Between the foot of a basin tap and the glazed deck goes a part that seals the hole's edge, centres the tap and keeps it from turning. The foot, whose underside is the datum, is an oval of 37 x 33.5 mm with a G1/2 shank, 20.955 mm across, standing out of its middle. The basin's hole is anywhere from 28 to 30 mm, in a deck 1 to 26 mm thick. Below a thin deck a washer offers a recess 30.9 mm wide and 3.2 mm deep. A nut pulls the stack together with about 1.5 kN. Splashed water, soap and descaler reach the edge. 20,000 pieces a year.

Rubber seals on glaze and grips it, so the part is EPDM, compression moulded. At 85 Shore A it resists being squeezed out under the clamp.

The flange is an oval of 36 x 33 mm, just inside the foot's outline so that hardly any rubber shows. It is 1 mm thick. Over a 30 mm hole it bears on about 226 mm², and 1.5 kN gives 6.6 MPa; a thicker flange would bulge more.

A cone below it runs from 30 to 27.5 mm over 4 mm. Its tip enters the smallest hole and its root fills the largest, so one part centres the tap in both. In a 28 mm hole the root must squeeze in by 1 mm all round, which has to be tried on a basin.

Under a 1 mm deck the cone stands out by 3 mm, within the washer's 3.2 mm recess. The 21 mm bore is a close fit on the shank. The mould parts at the flange's upper edge.

The part in CadQuery (millimetres):

```python
"""Base gasket. z = 0 is the flange's underside, on the deck; the foot's underside is at z = 1."""

import cadquery as cq

GASKET_L, GASKET_W, GASKET_ID, GASKET_T = 36, 33, 21, 1  # it lies under the whole foot, and carries the whole clamp
CONE_D, CONE_TIP, CONE_H = 30, 27.5, 4  # the gasket's cone wedges in the hole and centres the tap

cone = (
    cq.Workplane("XZ")
    .polyline([(0, 0), (CONE_D / 2, 0), (CONE_TIP / 2, -CONE_H), (0, -CONE_H)])
    .close()
    .revolve(360, (0, 0), (0, 1))
)

gasket = (
    cq.Workplane("XY")
    .ellipse(GASKET_L / 2, GASKET_W / 2)
    .extrude(GASKET_T)
    .union(cone)
    .faces(">Z")
    .workplane(origin=(0, 0, GASKET_T))
    .hole(GASKET_ID)
)

result = gasket
```
